Pruning shears carried in a pocket must stay shut until a thumb frees them, and this piece does that job; 60,000 are needed a year. Working from its rivet axis, with angles from the handle direction and depths from the top of the springs beneath it, it turns on a 5 mm shoulder between an 8.4 mm rivet head and two 10 mm disc springs that press with 155 N; the hook lever's top face lies 0.1 mm down, and a step in it, an arc of 15.5 mm radius centred near 172°, pushes toward the rivet with about 100 N. Once swung 50° clear, it must stop against the blade lever's front face, 5.3 mm out on a 160° ray and 1.1 to 5.1 mm down, under a 50 N thumb up to 20 mm out, near 40° when locked and 90° when clear.

All the work is done by bent edges, so one strip of 1.5 mm DC01 will do: blanked, formed, pierced, tumbled, case-hardened and nickel plated.

The nose is turned down 4 mm, and its outer face is an arc of 15.2 mm radius about the hole. It meets the step with 0.3 mm of play, and the 100 N push runs through the rivet, so it can't swing the latch open.

A lug 3.5 mm wide, turned down 3 mm, overlaps the blade lever's front face by 1.9 mm and ends the swing. It touches with only about 4.7 mm of lever, so 50 N at 20 mm becomes some 210 N. That is why the soft strip needs its hard case. The lug's inside bend is 0.8 mm, about half the thickness, which DC01 takes before hardening.

The thumb tab rises and is crowned, with a round end. The 5.2 mm hole turns freely on the shoulder.

The part in FreeCAD (millimetres):

```python
"""Latch."""

import math
import FreeCAD as App
import Part
from FreeCAD import Vector

LATCH_T, HUB_R = 1.5, 5.3
LATCH_HOLE_D = 5.2
NOSE_R, NOSE_W, NOSE_ANGLE, NOSE_BEND, NOSE_DROP = 15.2, 5.2, 177, 2.5, 4
LUG_OUT, LUG_FROM, LUG_W, LUG_ANGLE, LUG_BEND, LUG_DROP = 5.7, 5.7, 3.5, 98, 0.8, 3  # turned down from the arm's inner edge
HUB_FROM, HUB_TO, TAB_ANGLE = 260, 320, 42
TAB_ROWS = [(4, 4.2, 0, 0), (6, 4.3, 0, 12), (8.5, 4.1, 0.3, 40), (11.5, 3.8, 1, 65), (15.5, 3.6, 2.1, 75), (19.4, 3.4, 3.2, 75)]

ORIGIN, Z_AXIS = Vector(0, 0, 0), Vector(0, 0, 1)


def polar(r, angle, centre=(0, 0)):
    return centre[0] + r * math.cos(math.radians(angle)), centre[1] + r * math.sin(math.radians(angle))


def latch_lip(reach, bend, drop):
    """A section of the latch's sheet whose rim is turned down."""
    centre = (reach - LATCH_T - bend, -bend)

    def point(x, z):
        return Vector(x, 0, z)

    def bend_arc(r):
        return Part.Arc(*[point(*polar(r, angle, centre)) for angle in (90, 45, 0)]).toShape()

    rim = Part.makePolygon([
        point(reach - LATCH_T, -bend),
        point(reach - LATCH_T, -drop),
        point(reach, -drop),
        point(reach, -bend),
    ])
    sheet = Part.makePolygon([
        point(centre[0], LATCH_T),
        point(0, LATCH_T),
        point(0, 0),
        point(centre[0], 0),
    ])
    return Part.Face(Part.Wire([*sheet.Edges, bend_arc(bend), *rim.Edges, bend_arc(bend + LATCH_T)]))


def tab_arc(row, skin):
    """An arc across the thumb tab, skin above the sheet's underside."""
    along, half, rise, crown = row
    c, s = polar(1, crown)
    w, z = half - (LATCH_T - skin) * s, rise + skin * c
    reach = 4 / 3 * w / (1 + c)
    points = [(along, -w, z), (along, reach * c - w, z + reach * s), (along, w - reach * c, z + reach * s), (along, w, z)]
    curve = Part.BezierCurve()
    curve.setPoles([Vector(*p) for p in points])
    return curve


def tab_section(a, b):
    """The closed section between two arcs across the tab."""
    return Part.Wire([
        a.toShape(),
        Part.LineSegment(a.EndPoint, b.EndPoint).toShape(),
        b.toShape(),
        Part.LineSegment(b.StartPoint, a.StartPoint).toShape(),
    ])


def thumb_tab(sections):
    """A body through a section at each row of the tab, with a round end."""
    along = TAB_ROWS[-1][0]
    half_space = Part.makeBox(40, 20, 40, Vector(0, -20, -20))
    half_face = Part.Face(sections[-1]).common(half_space).Faces[0]
    end = half_face.revolve(Vector(along, 0, 0), Z_AXIS, 180)
    body = Part.makeLoft(sections, True, False, False, 8)
    return body.fuse(end).removeSplitter().rotated(ORIGIN, Z_AXIS, TAB_ANGLE)


def lug_strip():
    """The strip of the latch's arm that is lanced and turned down as the lug."""
    corner = Vector(LUG_OUT - LATCH_T - LUG_BEND, LUG_FROM, -15)
    return Part.makeBox(NOSE_R, LUG_W, 30, corner).rotated(ORIGIN, Z_AXIS, LUG_ANGLE)


def lug(section):
    return section.extrude(Vector(0, NOSE_R, 0)).rotated(ORIGIN, Z_AXIS, LUG_ANGLE).common(lug_strip())


def arm_outline():
    along, half = TAB_ROWS[0][:2]
    root = [polar(v, TAB_ANGLE + 90, polar(along, TAB_ANGLE)) for v in (-half, half)]
    nose = [polar(v, NOSE_ANGLE + 90, polar(NOSE_R + 1, NOSE_ANGLE)) for v in (-NOSE_W / 2, NOSE_W / 2)]
    hub = [Vector(*polar(HUB_R, angle), 0) for angle in (HUB_FROM, (HUB_FROM + HUB_TO) / 2, HUB_TO)]
    sides = Part.makePolygon([hub[-1], *[Vector(*p, 0) for p in root + nose], hub[0]])
    return Part.Face(Part.Wire([*sides.Edges, Part.Arc(*hub).toShape()]))


skins = [(tab_arc(row, LATCH_T), tab_arc(row, 0)) for row in TAB_ROWS]
arm = arm_outline().translated(Vector(0, 0, -2 * NOSE_DROP)).extrude(Vector(0, 0, 4 * NOSE_DROP))
hole = Part.makeCylinder(LATCH_HOLE_D / 2, 4 * LATCH_T, Vector(0, 0, -2 * LATCH_T))
result = (
    latch_lip(NOSE_R, NOSE_BEND, NOSE_DROP)
    .revolve(ORIGIN, Z_AXIS, 360)
    .common(arm)
    .cut(lug_strip())
    .fuse(lug(latch_lip(LUG_OUT, LUG_BEND, LUG_DROP)))
    .fuse(thumb_tab([tab_section(a, b) for a, b in skins]))
    .cut(hole)
    .removeSplitter()
)
Part.show(result)
```
